When our 690 V switch opens under load, an arc forms between the blades' tips and the fixed contact. Stacks of five plates are to draw that arc in, split it and cool it. This note covers one plate. A switch has six stacks, so we need 1.5 million plates a year.

All radii are from the shaft's axis. The plates stand radially, 8 degrees apart. A pair of blades, 7 mm over its backs, sweeps through them with its tips at 26 mm. Round housing bosses beside the blades reach 19 mm. A lid closes the stack 37.5 mm above the axis, and the last plate stands at 66 degrees.

Two sheets of insulation, each 1.5 mm thick and 22.8 mm apart inside, carry the plates. Each sheet has two slots per plate, 2.3 x 1.15 mm, at 29 and 35.5 mm. Outside the sheets the housing leaves 27.3 mm in all. The plates must hold the two sheets together.

The plate has to attract the arc, so it must be magnetic: soft steel, 1 mm thick, blanked and zinc plated. At this number a plain blank is also the cheapest form.

It runs from 21 to 38 mm radius, which clears the housing's bosses by 2 mm and stays under the lid. A notch opens toward the shaft, 16 mm wide at its mouth. At the blades' tips it is still 11 mm wide, which leaves 2 mm a side for the 7 mm pair. The arc therefore starts between the plate's two legs. Beyond the tips the notch narrows to a 2 mm slot that ends at 32 mm, and the steel around it pulls the arc outward.

Two tabs on each side, 2 mm wide, pass through the slots. Once in place, their ends are spread to 3.4 mm, wider than the 2.3 mm slots, so the plates tie the two sheets together. The heads stand 0.3 mm proud. To fill them, the tabs are blanked straight, 2 mm wide, and long enough to stand 0.51 mm proud of each sheet: 26.8 mm from end to end. Over the spread heads the stack measures 26.4 mm, inside the 27.3 mm available. The plate's outer corners are rounded.

The model, in CadQuery:

```python
"""Arc plate, drawn as it sits in the stack, with its tabs spread. The blank's tabs are straight."""

import cadquery as cq

CHUTE_W = 25.8
FIBRE = 1.5
CHUTE_IN = CHUTE_W - 2 * FIBRE
PLATE_T, PLATE_IN, PLATE_OUT = 1, 21, 38
PLATE_NOTCH = [(8, PLATE_IN), (5, 27), (1, 29), (1, 32)]
TAB_AT, TAB_W, TAB_HEAD, TAB_HEAD_H = (29, 35.5), 2, 3.4, 0.3

# x runs outward from the shaft. The tabs' ends are spread to the width TAB_HEAD.
head_y = (CHUTE_W + TAB_HEAD_H) / 2
notch = [(r, -w) for w, r in PLATE_NOTCH] + [(r, w) for w, r in PLATE_NOTCH[::-1]]

plate = (
    cq.Workplane("XY")
    .moveTo((PLATE_IN + PLATE_OUT) / 2, 0)
    .rect(PLATE_OUT - PLATE_IN, CHUTE_IN)
    .extrude(PLATE_T / 2, both=True)
    .pushPoints([(r, 0) for r in TAB_AT])
    .rect(TAB_W, CHUTE_W)
    .extrude(PLATE_T / 2, both=True)
    .pushPoints([(r, y) for r in TAB_AT for y in (-head_y, head_y)])
    .rect(TAB_HEAD, TAB_HEAD_H)
    .extrude(PLATE_T / 2, both=True)
)
plate = plate.cut(
    cq.Workplane("XY").polyline(notch).close().extrude(PLATE_T, both=True)
)
plate = plate.edges("|Z").edges("<X").fillet(1.5 * PLATE_T)
plate = plate.edges("|Z").edges(">X").fillet(PLATE_T)

result = plate
```
